Two wheels run on one fixed axle through the sheet frame of a cart's drive unit. The wheels turn on bearings; the axle doesn't.

Distances from the middle, alike on both sides:
- frame walls from 85.2 to 90 mm, with Ø25 holes; the axle goes in from one side;
- a Ø12 pin through the middle, fore and aft, locates it;
- two 6004 bearings and a spacer, Ø20 bore, stacked from 131 to 167 mm and clamped by an M10 × 25 bolt over a 3 mm washer;
- a hub of Ø27 bore turns round the axle from 103 to 130 mm.

Peak loads at each wheel: 600 N up and 335 N forward at 151 mm, and a chain pull of 730 N at 105 mm, forward on one side and rearward on the other. 300 a year.

The hub's Ø27 bore and the frame's Ø25 holes settle the body: Ø24.97, ground, with 1 mm free inside the hub. It is the largest diameter, so the axle slides in through both walls.

At the wall's outer face the loads bend it with 600 N × 61 mm upward and 335 × 61 + 730 × 15 forward, together 48 N·m. Over 1,530 mm³ that is 32 MPa. The cross hole in the middle is weaker: about 60 MPa before any notch effect, if the walls alone carry the axle. C45 bears both without hardening.

At 131 mm the body steps down to a Ø19.98 journal. The bearings clamp against that shoulder, so the bolt never loads their balls. The axle ends at 166 mm, 1 mm short of the stack, and the washer presses on the ring, not on the axle.

Each end is turned and tapped M10, 27 mm deep. The pin hole is reamed before the seats are ground.

The part in CadQuery (millimetres):

```python
"""Axle."""

import cadquery as cq

BUSH_RUN = 0.03  # play of a ground f7 journal in its bush or seat
LEAD = 0.5  # lead-in chamfer
PIN_D = 12
AXLE_D = 20
AXLE_BODY_D = 25
WHEEL_BEARING_W = 12
WHEEL_BEARINGS = (131, 155)
BEARING_END = WHEEL_BEARINGS[1] + WHEEL_BEARING_W
AXLE_HALF = BEARING_END - 1
AXLE_PLAY = 0.02
AXLE_TAP = 27

stock = 0

d, body, shoulder, end = AXLE_D - AXLE_PLAY + stock, AXLE_BODY_D - BUSH_RUN + stock, WHEEL_BEARINGS[0], AXLE_HALF

journals = cq.Workplane("XY").cylinder(2 * end, d / 2).faces("<Z or >Z").edges().chamfer(1 + stock / 2)
axle = (
    cq.Workplane("XY")
    .cylinder(2 * shoulder, body / 2)
    .faces("<Z or >Z")
    .edges()
    .chamfer(LEAD + stock / 2)
    .union(journals)
    .faces(">Z")
    .workplane()
    .hole(10, AXLE_TAP)
    .faces("<Z")
    .workplane()
    .hole(10, AXLE_TAP)
    .cut(cq.Workplane("YZ").cylinder(2 * body, PIN_D / 2))
)

result = axle
```
